A survey drone's right tail panel needs its lower covering, 60 a year. Measured outboard and aft from the root's leading edge, the panel is 460 mm long; its chord falls from 235 mm to 175 mm while the leading edge sweeps back by 60 mm, so the trailing edge is straight. The section is NACA 0013, and the two coverings meet in its middle plane on a nose strip, ribs and a rear spar. A control surface fills the trailing edge from 9.5 to 450.5 mm outboard, hinged 180 mm aft, and needs a gap of 1.5 mm at each end. Its servo goes in from below through an opening of about 45 x 60 mm, centred 241 mm outboard and 111 mm aft. Air load is about 0.5 kPa, and every gram here sits far behind the centre of gravity.

Weight this far aft has to be balanced in the nose, so the skin should be as thin as will still form and handle well. I choose 0.8 mm polycarbonate: about 65 g after cutting, and tough when the tail is knocked in a van. It is drawn over a simple tool and trimmed on a router, which suits 60 a year.

The control surface takes away almost the whole trailing edge. I leave the 8 mm at each end, which carries the outline to root and tip. The cut starts 179.5 mm aft, half a millimetre ahead of the hinge line, with 2 mm inside corners for the cutter.

The servo opening is 46 x 62 mm with 5 mm corners. It lies in this skin because the servo goes in from below. The leading edge stops 0.075 mm short of the middle plane, half the glue line, and the outer end 0.1 mm short of the panel's length.

The part in CadQuery (millimetres):

```python
"""Right lower tail skin."""

import math
import cadquery as cq

GLUE = 0.1  # bond line
LENGTH, ROOT, TIP, SWEEP, THICK = 460, 235, 175, 60, 0.13  # NACA 0013
FLAP_FROM, FLAP_TO = 8, 452
EDGE, SKIN = 1.3, 0.8
SKIN_BOND = 0.15
FLAP = 55
ROUTER_R = 2  # inside corners of the skins
SERVO_WINDOW, SERVO_WINDOW_AT = (46, 62), (11, -69)  # a servo slides out of its rib and leaves through it


def spline(points, tangents):
    return cq.Edge.makeSpline(points, tangents, parameters=list(range(len(points))), scale=False)


def lines(*points):
    return [cq.Edge.makeLine(a, b) for a, b in zip(points, points[1:])]


def chord(x):
    """Leading edge and chord at x."""
    return SWEEP * x / LENGTH, ROOT + (TIP - ROOT) * x / LENGTH


def ordinate(s, length, side):
    """Height of the upper (1) or lower (-1) surface at the share s of a chord, by the NACA four-digit rule."""
    half = 5 * THICK * (0.2969 * math.sqrt(s) - 0.126 * s - 0.3516 * s ** 2 + 0.2843 * s ** 3 - 0.1036 * s ** 4)
    return side * (half * length + EDGE * s)


def foil_side(x, side, wall=0, count=16):
    """One surface at x from the leading edge to the trailing edge strip, wall inside the skin."""
    nose, length = chord(x)
    end = 1 - SKIN / length
    points = [cq.Vector(x, nose + wall, 0)]
    for k in range(1, count + 1):
        s = end * (k / count) ** 2
        z = ordinate(s, length, side)
        tilt = math.atan((ordinate(s * 1.001, length, side) - z) / (s * 0.001 * length))
        points.append(cq.Vector(x, nose + s * length + side * wall * math.sin(tilt), z - side * wall * math.cos(tilt)))
    return spline(points, [cq.Vector(0, 0, points[1].z), points[-1] - points[-2]])


def section(x, side):
    """Closed outline of a half shell at x."""
    nose, length = chord(x)
    outer, inner = foil_side(x, side), foil_side(x, side, SKIN)
    a, b = outer.endPoint(), inner.endPoint()
    tail = lines(a, cq.Vector(x, nose + length, b.z), cq.Vector(x, nose + length, 0), cq.Vector(x, b.y, 0), b)
    return cq.Wire.assembleEdges([outer, *tail, inner, *lines(inner.startPoint(), outer.startPoint())])


def skin(side):
    """The upper (1) or lower (-1) half shell of the tail; the halves meet in the chord plane, on the nose strip."""
    shell = cq.Solid.makeLoft([section(x, side) for x in (0, LENGTH - GLUE)], True)

    # The trailing edge is straight, so the hinge line runs along X
    hinge_x = (FLAP_FROM + FLAP_TO) / 2
    hinge_y = ROOT - FLAP
    flap = (
        cq.Workplane("XY")
        .box(FLAP_TO - FLAP_FROM, FLAP + 15, 120)
        .edges("|Z")
        .fillet(ROUTER_R)
        .translate((hinge_x, hinge_y - 0.5 + (FLAP + 15) / 2, 0))
    )
    servo_window = (
        cq.Workplane("XY")
        .box(*SERVO_WINDOW, 120)
        .edges("|Z")
        .fillet(5)
        .translate((hinge_x + SERVO_WINDOW_AT[0], hinge_y + SERVO_WINDOW_AT[1], 0))
    )
    return (
        cq.Workplane(obj=shell)
        .cut(cq.Workplane("XY").box(3 * LENGTH, 3 * ROOT, SKIN_BOND))
        .cut(flap)
        .cut(servo_window)
    )


result = skin(-1).mirror("YZ")
```
